On an M12 clamp bolt, two opposed nests of disc springs (28 x 14.2 x 2 mm, two to a nest) press on a 2.5 mm spacer of 14.2 mm bore between them. This piece closes the pack at each end, bears the nest's inner edge with 10.5 kN, and keeps the springs off the thread; a nest is 4.5 mm high when free and 4 mm when flat. One copy lies against the bolt head, whose fillet needs a 13.7 mm mouth, the other against a flat plate. Round the latter turns a ring, 26.2 mm in bore and 2.1 mm thick, which must just bind between plate and spring at rated force, when the spring's face at the ring's bore lies only 0.11 mm further from the plate than its inner edge. An error of 0.03 mm there costs 10% of the force. 8,000 a year.

Flange thickness is the critical size: 2.1 − 0.11 gives 2.0 mm. It is ground on the back after hardening, because hardening would spoil a turned size. The spring's inner edge bears on a narrow line, so the steel is 42CrMo4, hardened, then zinc plated and baked.

The flange is 26 mm across, so the ring turns round it with 0.2 mm of play. A 14 mm collar guides the springs, also with 0.2 mm. It rises 5.1 mm above the flange: 0.6 mm into the spacer when the springs are free, 1.1 mm when they are flat. Two collars then take 2.2 of the spacer's 2.5 mm and never meet.

The bore is 12.2 mm for the M12 bolt. Its countersunk mouth of 13.8 mm clears the head's fillet. One turned shape serves both ends.

The part in CadQuery (millimetres):

```python
"""Spring seat. Bears the loaded edge of a nest of springs, and guides the nest clear of the bolt's thread."""

import cadquery as cq

SEAT_D, SEAT_T = 26, 2  # the flange sets the indicator ring's gap, and is ground to this thickness after hardening
GUIDE_D, GUIDE_L, SEAT_BORE, SEAT_MOUTH = 14, 5.1, 12.2, 13.8  # the mouth clears the bolt's fillet (ISO 4017: 13.7)
EDGE = 0.4

seat = (
    cq.Workplane("XY")
    .circle(SEAT_D / 2)
    .extrude(SEAT_T)
    .faces(">Z")
    .workplane()
    .circle(GUIDE_D / 2)
    .extrude(GUIDE_L)
    .faces("<Z")
    .edges()
    .chamfer(EDGE)
    .faces("<Z")
    .workplane()
    .cskHole(SEAT_BORE, SEAT_MOUTH, 90)
)

result = seat
```
